A bought trolley handle has to be fixed behind a ball launcher so that it can be drawn out past the open hopper. Datum: the rear wall's outer face, on its centreline, level with the lower pair of wall screws.
- Wall: four M5 nuts, at x ±24, heights 0 and 267 mm. The wall is 1 mm sheet.
- Handle: two cross bars with M5 holes 48 mm apart across and 170 mm apart along it, screwed from behind. Its moving parts start 2 mm behind the mounting face.
- An open hopper flap reaches 46 mm behind the wall at a height of 503 mm. The handle must pass it with some clearance.
- Tipping the machine back takes 35 N at the grip, 0.7 m above the bracket's middle.
- Outdoors, often knocked; 1,500 a year.

The handle has to be more than 46 mm behind the wall at flap height, but need not be lower down. Mounted parallel to the wall, it would stand that far out over its whole length. I lean it back 6 degrees instead. It starts close to the wall and passes the flap with about 10 mm to spare.

That gives a single strip with three bends: a lower foot on the wall, a slope 227 mm long for the handle, then a short shelf back to the upper foot. I cut it from 3 mm 5052, 70 mm wide, and powder-coat it.

The pull makes 35 × 0.7 = 25 N m, or about 92 N at each foot. Half of the 35 N itself adds to that at the upper foot and half comes off at the lower, which leaves 109 N and 74 N. Over the 45 mm from the upper foot's screws to the handle's that bends the strip with 4.9 N m, or 57 MPa across the clinch nuts' holes, well within this alloy.

The handle's screws go into clinch nuts in the slope, because nobody can hold a nut behind it once it is on the wall.

The part in CadQuery (millimetres):

```python
"""Handle bracket. A strip on two feet, whose slope carries the trolley handle.

The brief's datum lies at x = 0, y = 170, z = 68; y points away from the wall to the rear, and z up."""

from math import asin, atan2, cos, degrees, hypot, radians, sin
import cadquery as cq

DEPTH = 340
CLEAR_M5 = 5.5
CLINCH_HOLE = {4: 5.4, 5: 6.4}
HANDLE_HOLES = [(x, z) for x in (-24, 24) for z in (39, 209)]
HANDLE_RAKE = 6  # the handle passes behind the open rear flap
BRACKET_W, HANDLE_BRACKET_T, BRACKET_Z, BRACKET_KNEE_Z, BRACKET_SLOPE_L = 70, 3, (58, 345), 82, 227
BRACKET_HOLES = [(x, z) for x in (-24, 24) for z in (68, 335)]  # the lower pair keeps above the transport wheels' axle, which runs just inside the wall


def polar(r, angle, centre=(0, 0)):
    return centre[0] + r * cos(radians(angle)), centre[1] + r * sin(radians(angle))


BRACKET_KNEE = (DEPTH / 2 + 2 * HANDLE_BRACKET_T, BRACKET_KNEE_Z)
TROLLEY = (
    cq.Location((0, *BRACKET_KNEE))
    * cq.Location((0, 0, 0), (1, 0, 0), -HANDLE_RAKE)
    * cq.Location((0, -HANDLE_BRACKET_T, 0))
)


def outline(plane, *corners):
    """The wire inside a band laid anticlockwise round circles (x, y, r); r = 0 is a sharp corner, r < 0 a hollow one."""
    runs = []
    for (x0, y0, r0), (x1, y1, r1) in zip(corners, corners[1:] + corners[:1]):
        way = degrees(atan2(y1 - y0, x1 - x0) + asin((r0 - r1) / hypot(x1 - x0, y1 - y0)))
        runs.append((polar(r0, way - 90, (x0, y0)), polar(r1, way - 90, (x1, y1))))
    sketch = cq.Workplane(plane).moveTo(*runs[0][0])
    for (_, end), (following, _) in zip(runs, runs[1:] + runs[:1]):
        sketch = sketch.lineTo(*end)
        if hypot(end[0] - following[0], end[1] - following[1]) > 1e-6:
            sketch = sketch.tangentArcPoint(following, relative=False)
    return sketch.close()


t, wall, (low, high) = HANDLE_BRACKET_T, DEPTH / 2, BRACKET_Z
top = (TROLLEY * cq.Location((0, -2 * t, BRACKET_SLOPE_L))).toTuple()[0][1:]
heel = (BRACKET_KNEE[0], top[1] + 3 * t)

strip = outline(
    "YZ",
    (wall, low, 0), (wall + t, low, 0), (*BRACKET_KNEE, -t), (*top, 2 * t), (*heel, -t), (wall + t, high, 0), (wall, high, 0),
    (*heel, 2 * t), (*top, -t), (*BRACKET_KNEE, 2 * t),
).extrude(BRACKET_W / 2, both=True)

bracket_holes = (
    cq.Workplane("XZ", origin=(0, wall, 0))
    .pushPoints(BRACKET_HOLES)
    .circle(CLEAR_M5 / 2)
    .extrude(-t)
)
handle_holes = (
    cq.Workplane(cq.Plane(TROLLEY))
    .transformed(rotate=(90, 0, 0))
    .pushPoints(HANDLE_HOLES)
    .circle(CLINCH_HOLE[5] / 2)
    .extrude(t)
)

result = strip.cut(bracket_holes).cut(handle_holes)
```
